Needed: the small gear that drives the output gear of a steering servo. It is turned by a larger wheel on the same axis. Heights are in mm from the underside of the output gear's teeth.

- Output gear: 40 teeth, module 0.4, profile shift -0.5, 20 degrees, centres 10.8, height 0 to 3.2. Tooth force 184 N at stall.
- Driving wheel: height 3.45 to 5.05, hardened, with a toothed hole of 14 teeth, module 0.4, 5.98 across the tooth spaces and 5.3 across the tips. It brings 0.55 N m.
- A bearing sleeve, 3.02 outside, runs right through on the axis.
- The ratio to the output gear is 14:40.
- Speed up to 480 rpm, greased, in a closed case.
- 2,000 a year.

The wheel's hole has the same 14 teeth as the mesh, so one hob pass cuts both. The teeth have module 0.4 and a shift of +0.5, and are 6.8 mm across. Over the last 1.6 mm the blank is turned down to 6.0 mm, which presses into the 5.98 mm hole. The step left at 3.45 mm is the shoulder that the wheel stands on.

Torque passes by form: 0.55 N m at 2.8 mm is 196 N, spread over 14 flanks of about 0.34×1.25 mm, or 33 MPa.

At the output mesh, 184 / (3.2×0.4) = 144 MPa before any form factor, so the steel is 16MnCr5 with the working teeth case-hardened. The seat stays soft and is ground, so that it gives way to the wheel's hard hole.

The bore is 3.0 mm, a 0.02 mm press on the sleeve, and leaves 1.0 mm of metal under the tooth roots. A 0.3 mm lead-in at the wheel end starts the sleeve.

CAD program (FreeCAD, mm):

```python
"""Gear 3 pinion."""

import math
import FreeCAD as App
import Part
from FreeCAD import Vector

SEAT_LEAD_IN = 0.3
STAGE_4 = (0.4, 14, 40, 0.5)
PRESSURE_ANGLE, BACKLASH = 20, 0.015  # each gear's teeth are so much thinner
FACE_GAP = 0.25
BREAK = 0.1
LARGE_SEAT_D, LARGE_SEAT_BORE = 6, 5.3  # the end turned down to enter the wheel, and the wheel's hole across its tips
BUSH_SEAT_D = 3
WHEEL_1_Z = 16.2
WHEEL_1_T = 0.7
HAT_RIM_T = 0.9
WHEEL_3_T = 1.6
OUTPUT_T = 3.2
HAT_Z = WHEEL_1_Z + WHEEL_1_T + FACE_GAP
OUTPUT_Z = PINION_3_Z = HAT_Z + HAT_RIM_T + FACE_GAP
CROWN_Z = OUTPUT_Z + OUTPUT_T
WHEEL_3_Z = CROWN_Z + FACE_GAP
PINION_3_L = WHEEL_3_Z + WHEEL_3_T - PINION_3_Z


def polar(radius, degrees):
    return Vector(radius * math.cos(math.radians(degrees)), radius * math.sin(math.radians(degrees)), 0)


def pinion(stage):
    return stage[0], stage[1], stage[3]


def tip_d(gear):
    module, teeth, shift = gear
    return module * (teeth + 2 + 2 * shift)


def root_d(gear):
    module, teeth, shift = gear
    return module * (teeth - 2.5 + 2 * shift)


def half_tooth(gear, radius, thinner):
    """Half the angle that an involute tooth spans at this radius."""
    module, teeth, shift = gear
    pressure = math.radians(PRESSURE_ANGLE)
    roll = math.acos(min(1, module * teeth / 2 * math.cos(pressure) / radius))
    thickness = module * (math.pi / 2 + 2 * shift * math.tan(pressure)) - thinner
    return math.degrees(thickness / (module * teeth) + math.tan(pressure) - pressure - math.tan(roll) + roll)


def gear_plan(gear, tip=None):
    # Each flank is an arc through three points of its involute
    low, high, pitch = root_d(gear) / 2, (tip or tip_d(gear)) / 2, 360 / gear[1]
    flank = [(r, half_tooth(gear, r, BACKLASH)) for r in (low, (low + high) / 2, high)]
    arcs = []
    for k in range(gear[1]):
        rising = [polar(r, k * pitch - half) for r, half in flank]
        falling = [polar(r, k * pitch + half) for r, half in reversed(flank)]
        arcs += [
            Part.Arc(*rising),
            Part.Arc(rising[-1], polar(high, k * pitch), falling[0]),
            Part.Arc(*falling),
            Part.Arc(falling[-1], polar(low, (k + 0.5) * pitch), polar(low, (k + 1) * pitch - flank[0][1])),
        ]
    return Part.Face(Part.Wire([arc.toShape() for arc in arcs]))


def end_chamfer(d, size, z, way):
    """The ring that a chamfer takes off the toothed end at z; way is 1 for an upper end, -1 for a lower."""
    corners = [
        Vector(d / 2 - size, 0, z),
        Vector(d / 2 + BREAK, 0, z - way * (size + BREAK)),
        Vector(d / 2 + BREAK, 0, z),
    ]
    profile = Part.Face(Part.makePolygon(corners + corners[:1]))
    return profile.revolve(Vector(0, 0, 0), Vector(0, 0, 1), 360)


gear = gear_plan(pinion(STAGE_4)).extrude(Vector(0, 0, PINION_3_L - WHEEL_3_T))
seat = gear_plan(pinion(STAGE_4), tip=LARGE_SEAT_D).extrude(Vector(0, 0, WHEEL_3_T))
gear = gear.fuse(seat.translated(Vector(0, 0, PINION_3_L - WHEEL_3_T))).removeSplitter()
gear = gear.cut(end_chamfer(LARGE_SEAT_D, (LARGE_SEAT_D - LARGE_SEAT_BORE) / 2, PINION_3_L, 1))
gear = gear.cut(Part.makeCylinder(BUSH_SEAT_D / 2, PINION_3_L))

# The bore's upper rim is the only full circle on the top face
rim = [e for e in gear.Edges if len(e.Vertexes) == 1 and abs(e.CenterOfMass.z - PINION_3_L) < 1e-4]
gear = gear.makeChamfer(SEAT_LEAD_IN, rim)

result = gear
Part.show(result)
```
